Four battery packs, each 280 x 19.6 x 58 mm and 0.64 kg, stand on edge side by side in a tray, and this piece holds them down, even upside down (25 N), and carries electronics above them. With heights from the tube's axis and x forward from the packs' middle, the packs reach from -36 to 22 mm under foam that is 3 mm thick when squeezed, and their leads rise at x = 122 mm; the tray is 88 mm wide outside, and its 3 mm rims have M3 threads at -25 mm, at x = 70 and -97 mm. On top go a board on four press-in standoffs for 4.2 mm holes, 52 x 68 mm apart round x = 25 mm, and a unit with four M2 screws, 56 x 46 mm apart round x = -68 mm; 60 a year, in a dry tube of 138 mm bore.

A channel turned upside down does both jobs: its flanges grip the tray and its web presses on the packs. Cut by laser and bent twice from 2 mm 5052-H32, it needs no tooling at 60 a year, and this alloy bends without cracking.

The flanges go over the tray's rims, and four M3 screws go in from the sides. The inside is 89 mm wide, 1 mm more than the tray's outside: an inside of 88 mm leaves no play for the tolerances of the bends, and the flanges can jam on the rims. The screws draw the flanges in by 0.5 mm a side. Upside down, the packs' weight puts about 6 N on each screw, on top of its share of the foam's push. The web's underside lies at 25 mm, which squeezes the foam to its 3 mm.

It runs from x = -115 to 88 mm. That covers both units on top and leaves the packs' leads free ahead of it. The board's standoffs press into four 4.2 mm holes, and the other unit's M2 screws go into threads in the web, five turns deep.

Six 28 mm holes in each flange take out weight where the load is small.

The model, in build123d:

```python
"""Battery deck."""

from build123d import *

def corners_of(length, width, x=0):
    return [(x + i * length / 2, j * width / 2) for i, j in ((1, 1), (-1, 1), (-1, -1), (1, -1))]


DOWN = (Align.CENTER, Align.CENTER, Align.MAX)
CLEAR = {2: 2.4, 3: 3.4, 4: 4.5, 5: 5.3}
TRAY_FLOOR = -39
TRAY_WIDTH = 88
PACK = (280, 19.6, 58)
PAD_SQUEEZED = 3
PACK_BOTTOM = TRAY_FLOOR + PAD_SQUEEZED
DECK_SPAN, DECK_THICK, DECK_FOOT, DECK_SCREWS, DECK_SCREW_Z = (-115, 88), 2, -32, (70, -97), -25
DECK_HOLE, DECK_HOLES, DECK_HOLE_Z = 28, range(-91, 65, 31), -1  # lightening holes in the flanges
DECK_PLAY = 0.5  # a side, between flange and rim, until the screws draw the flanges in
DECK_TOP = PACK_BOTTOM + PACK[2] + PAD_SQUEEZED + DECK_THICK
STANDOFF_HOLE = 4.2
BATTERY_BOARD_X = 36
BATTERY_BOARD_HOLES = corners_of(52, 68, -11)
DECK_UNIT_X = -68
DECK_THREAD = 2
UNITS = {
    "Compass": ((26, 36, 10), (18, 28), 209, {"bus": ("JST PH 4", 0, 0, 90)}),
    "Sonar electronics": ((62, 62, 36), (52, 52), 258, {"starboard": ("SMA", 16, -9, 0), "port": ("SMA", 16, 9, 0), "power": ("JST XH 2", -8, -18, 90), "net": ("JST GH 4", -8, 18, 90)}),
    "DVL electronics": ((64, 54, 12), (56, 46), None, {"host": ("JST GH 4", 14, -14, 90), "fore": ("JST GH 4", 14, 0, 90), "aft": ("JST GH 4", 14, 12, 90)}),
    "Network switch": ((64, 54, 9), (56, 46), None, {"computer": ("JST GH 4", -15, -22, 90), "shore": ("JST GH 4", -3, -22, 90), "power": ("JST GH 2", -15, -8, 90), "sonar": ("JST GH 4", 15, 6, 90)}),
    "48 V converter": ((38, 62, 16), (30, 52), 1502, {"in": ("XT60", 4, 12, 90), "out": ("JST VH 2", 0, -12, 90)}),
    "Motor driver": ((42, 62, 14), (34, 52), 1546, {"in": ("JST VH 2", 10, -12, 90), "phases": ("MR30", 10, 12, 90), "halls": ("JST PH 5", -8, 12, 90), "command": ("JST PH 4", -8, -12, 90)}),
}
UNIT_HOLES = {name: corners_of(*unit[1]) for name, unit in UNITS.items()}


def on_rim(x, side, out=0):
    return Pos(x, side * (TRAY_WIDTH / 2 + out), DECK_SCREW_Z) * Rot(-90 * side, 0, 0)


def spots(points, z=0, on=Pos()):
    return [on * Pos(x, y, z) for x, y in points]


def drilled(places, d, depth, above=0):
    """Holes down the z of each place; with above, a counterbore or spot face over it."""
    with Locations(*[place * Pos(0, 0, above) for place in places]):
        Cylinder(d / 2, depth + above, align=DOWN, mode=Mode.SUBTRACT)


def channel(width, web, rim, thick):
    """The section of a sheet with two flanges: the outside of its web at one height, the flanges' edges at another."""
    way = 1 if rim > web else -1
    with BuildSketch(Plane.YZ) as section:
        with Locations((0, web + way * 100)):
            RectangleRounded(width, 200, 2 * thick)
            RectangleRounded(width - 2 * thick, 200 - 2 * thick, thick, mode=Mode.SUBTRACT)
        with Locations((0, rim + way * 100)):
            Rectangle(2 * width, 200, mode=Mode.SUBTRACT)
    return section.sketch


def deck_holes():
    """Standoff holes for the battery board, and tapped holes for a cased unit."""
    return [(BATTERY_BOARD_X + x, y) for x, y in BATTERY_BOARD_HOLES], [(DECK_UNIT_X + x, y) for x, y in UNIT_HOLES["Network switch"]]


standoffs, tapped_holes = deck_holes()
with BuildPart() as deck:
    extrude(Pos(DECK_SPAN[0], 0, 0) * channel(TRAY_WIDTH + 2 * (DECK_PLAY + DECK_THICK), DECK_TOP, DECK_FOOT, DECK_THICK), amount=DECK_SPAN[1] - DECK_SPAN[0])
    drilled([on_rim(x, side, DECK_PLAY + DECK_THICK) for x in DECK_SCREWS for side in (1, -1)], CLEAR[3], DECK_THICK)
    drilled([Pos(0, 0, DECK_HOLE_Z - DECK_SCREW_Z) * on_rim(x, side, DECK_PLAY + DECK_THICK) for x in DECK_HOLES for side in (1, -1)], DECK_HOLE, DECK_THICK)
    drilled(spots(standoffs, DECK_TOP), STANDOFF_HOLE, DECK_THICK)
    drilled(spots(tapped_holes, DECK_TOP), DECK_THREAD, DECK_THICK)

result = deck.part
```
